- Passes a lock nut's clamping force to the inner rings of two ball bearings on a lead screw.
- Datum: the screw's shoulder, where the first bearing starts.
- The bearings fill 0 to 14 mm. Their inner rings measure 8 mm inside and 12.5 mm outside; the outer rings begin at 13.1 mm.
- The journal is 8 mm, with an M8x1 thread from 16 to 27 mm.
- The nut is 4 mm thick and 13 mm across flats. A spanner reaches it only beyond the housing's wall, which ends at 18.2 mm and has an 18 mm hole.
- A shaft coupling starts at 27.2 mm.
- The screw pushes with up to 420 N. The spacer turns with it.
- Three in each machine, 450 a year.

The nut has to sit between the wall at 18.2 mm and the coupling at 27.2 mm. A 6 mm spacer puts it at 20 to 24 mm, clear of both and fully on the thread.

The outside is 11.5 mm, so the spacer touches the inner ring only and turns freely in the 18 mm hole. The bore is 8.2 mm, which slides over the thread. With 0.3 mm chamfers, the end face runs from 8.2 to 10.9 mm, about 40 mm², and 420 N presses on it with 10 MPa. The nut has to clamp harder than that, or the rings would come loose: tightened with 3 N m, it presses with about 1.9 kN, or 46 MPa, still far below the steel's yield point of some 200 MPa.

It is turned from stainless 303 bar, which cuts cleanly and needs no plating. Facing to length matters most, since ends out of parallel would bend the screw as the nut is tightened.

The model, in FreeCAD:

```python
"""Bearing spacer. z runs along the screw, from the second bearing's face, 14 mm from the screw's shoulder."""

import FreeCAD as App
import Part
from FreeCAD import Vector

JOURNAL_D = 8
SPACER = (11.5, 6)


def turned(*profile):
    """A solid of revolution about z, from (diameter, z) points."""
    points = [Vector(d / 2, 0, z) for d, z in profile]
    face = Part.Face(Part.makePolygon(points + points[:1]))
    return face.revolve(Vector(0, 0, 0), Vector(0, 0, 1), 360)


def sleeve(d, bore, length):
    return turned((bore, 0), (d - 0.6, 0), (d, 0.3), (d, length - 0.3), (d - 0.6, length), (bore, length))


def make_bearing_spacer():
    return sleeve(SPACER[0], JOURNAL_D + 0.2, SPACER[1])


result = make_bearing_spacer()
Part.show(result)
```
